- Carries the elbow joint of a small robot in the end of its upper arm.
- Datum: the arm's inner face, positive toward the elbow.
- Arm: 12 mm thick, end 66 mm wide and round, bore ø52, six M3 threads on a 59 circle.
- Taper bearing: cup ø47 × 12, its back 5.5 mm above the datum, its open side toward the arm's outer face. Its rollers must not rub.
- Thrust bearing: washers 35 × 52, lying from 8.5 to 12.5 mm.
- The turning spindle passes through, ø34.96 down to 7.5 mm and ø19.98 beyond. Its ø56 flange starts at 12.5 mm.
- Load: belt pull up to 670 N, 25 mm outside the datum; forearm and payload, 50 N, 40 mm inside it.
- Dry and indoors; grease only.
- 200 needed each year.

Two bearings work against each other across this piece, so their seats must be square and concentric. I turn it from 6061-T6 and drill six holes afterwards.

The body is ø51.96 and reaches 10 mm into the arm's bore. The cup's seat is ø46.97, a 0.03 mm press, which leaves a 2.5 mm wall that the arm backs. A ø66 flange, 8.5 mm thick, matches the arm's round end and takes the screws.

Between the bearings stands a 3 mm web. Its bore is ø36, just clear of the spindle, so it supports nearly the full face of the thrust washer. On the taper side it is relieved to ø41, 1 mm deep, so only the cup touches and the rollers run free. The M3 button heads on the 59 circle clear the ø52 washers by about 0.6 mm.

The part in build123d (millimetres):

```python
"""J3 bearing housing, for the elbow joint.

The joint turns about the X axis, which is positive toward the elbow. The brief's datum, the arm's inner face, lies at x = -40.
"""

import math
from typing import NamedTuple
from build123d import *

RIGHT = (1, 0, 0)
BELOW = (Align.CENTER, Align.CENTER, Align.MAX)
SHOULDER_OFFSET, SHOULDER_HEIGHT = 64.2, 169.8
UPPER_ARM = 305
POSE = {"J1": 0, "J2": -6, "J3": -82, "J4": -15, "J5": 119, "J6": 68, "grip": 42}
BASE = Location()
TURRET = Rot(0, 0, POSE["J1"])
SHOULDER = TURRET * Pos(0, SHOULDER_OFFSET, SHOULDER_HEIGHT)
ARM = SHOULDER * Rot(-POSE["J2"], 0, 0)
ARM_END = ARM * Pos(0, 0, UPPER_ARM)
FIT = 0.04
CUP_PRESS = 0.03
LEAD_IN = 0.5
CLEARANCE = {2: 2.4, 2.2: 2.6, 2.5: 2.9, 2.9: 3.4, 3: 3.4, 4: 4.5, 5: 5.5, 6: 6.6}
COUNTERBORE = {2.2: 5, 2.5: 4.8, 2.9: 6.2, 3: 6.2, 4: 7.5, 6: 11}
SUNK_HEAD, SUNK_BELOW = 2.24, 0.2  # a countersunk head's diameter in threads, and how far it lies under the face
BUTTON = "ISO7380"
SUNK = "ISO10642"


def polar(radius, angle):
    return radius * math.cos(math.radians(angle)), radius * math.sin(math.radians(angle))


def circle_z(z, diameter, count, start=0, at=(0, 0)):
    """Points evenly spaced about an axis along z."""
    return [(at[0] + x, at[1] + y, z) for x, y in (polar(diameter / 2, start + 360 * k / count) for k in range(count))]


def circle_x(x, diameter, count, start=0):
    """Points evenly spaced about the x axis."""
    return [(x, y, z) for y, z, _ in circle_z(0, diameter, count, start)]


def seats(way, points):
    """Planes at the points, facing that way."""
    return [Plane(point, z_dir=way) for point in points]


class Screws(NamedTuple):
    """A set of like screws. Each seat lies on the outer face of what they hold, grip away from the tapped piece; sink lowers the head.

    All that go into tapped metal are set with medium thread locker.
    """

    name: str
    standard: str
    m: float
    length: float
    body: str
    frame: Location
    seats: list
    grip: float = 0
    sink: float = 0

    @property
    def drop(self):
        return self.sink + SUNK_BELOW * (self.standard == SUNK)

    def places(self, depth=0, frame=BASE):
        return [frame.inverse() * self.frame * Location(seat.offset(-depth)) for seat in self.seats]


class Taper(NamedTuple):
    code: str
    bore: float
    outside: float
    width: float
    cone: float
    cup: float
    rollers: int
    grams: int


J3_BEARING = Taper("30204", 20, 47, 15.25, 14, 12, 15, 120)


class Needle(NamedTuple):
    code: str
    bore: float
    outside: float
    width: float
    needles: int
    grams: int
    washer: float = 0


J3_THRUST = Needle("AXK3552", 35, 52, 4, 24, 28, 1)


def cup_seat(outside):
    return round(outside - CUP_PRESS, 2)


ARM_X = (-52, -40)
ARM_W = 66
J4_HOUSING_W = 45
J3_FLANGE_X = -J4_HOUSING_W / 2 - 5
J3_CUP_X, J3_CUP_D, J3_WEB_BORE, J3_RELIEF = (-50, J3_FLANGE_X - J3_THRUST.width), 52, 36, (41, 1)  # the web backs nearly the whole of the thrust washer, and is relieved for the rollers
J3_CUP_BACK = J3_CUP_X[1] - 3
J3_CUP = [(J3_CUP_X[0], cup_seat(J3_BEARING.outside), LEAD_IN), (J3_CUP_X[0], J3_CUP_D - FIT, LEAD_IN), (ARM_X[1], J3_CUP_D - FIT), (ARM_X[1], ARM_W, LEAD_IN), (J3_CUP_X[1], ARM_W, LEAD_IN),
          (J3_CUP_X[1], J3_WEB_BORE, 0.3), (J3_CUP_BACK + J3_RELIEF[1], J3_WEB_BORE), (J3_CUP_BACK + J3_RELIEF[1], J3_RELIEF[0]), (J3_CUP_BACK, J3_RELIEF[0]), (J3_CUP_BACK, cup_seat(J3_BEARING.outside))]
J3_CUP_SCREWS = Screws("J3 cup screw", BUTTON, 3, 16, "upper arm", ARM_END, seats(RIGHT, circle_x(J3_CUP_X[1], 59, 6, 30)), J3_CUP_X[1] - ARM_X[1])


def holes(places, diameter, depth, lead_in=0):
    """Flat-bottomed holes, down from each place."""
    with Locations(*places):
        Cylinder(diameter / 2, depth, align=BELOW, mode=Mode.SUBTRACT)
        if lead_in:
            Cone(diameter / 2, diameter / 2 + lead_in, lead_in, align=BELOW, mode=Mode.SUBTRACT)


def clearance_holes(screws, frame, depth=None):
    """Holes for the shanks, with countersinks or counterbores for the heads."""
    hole = CLEARANCE[screws.m]
    holes(screws.places(0, frame), hole, depth or screws.grip, (SUNK_HEAD * screws.m - hole) / 2 + SUNK_BELOW if screws.standard == SUNK else 0)
    if screws.sink:
        holes(screws.places(0, frame), COUNTERBORE[screws.m], screws.sink)


def corners(profile):
    """A turned profile of (position, diameter, chamfer) as points (position, radius)."""
    points = [Vector(step[0], step[1] / 2) for step in profile]
    result = []
    for k, (step, point) in enumerate(zip(profile, points)):
        neighbours = (points[k - 1], points[(k + 1) % len(points)])
        result += [point + (other - point).normalized() * step[2] for other in neighbours] if len(step) > 2 else [point]
    return [(round(point.X, 4), round(point.Y, 4)) for point in result]


def turned(profile, axis=Axis.Z, mode=Mode.ADD):
    with BuildSketch(Plane.XY if axis == Axis.X else Plane.ZX) as section:
        with BuildLine():
            Polyline(*corners(profile), close=True)
        make_face()
    revolve(section.sketch, axis=axis, mode=mode)


with BuildPart() as cup:
    turned(J3_CUP, Axis.X)
    clearance_holes(J3_CUP_SCREWS, ARM_END)

result = cup.part
```
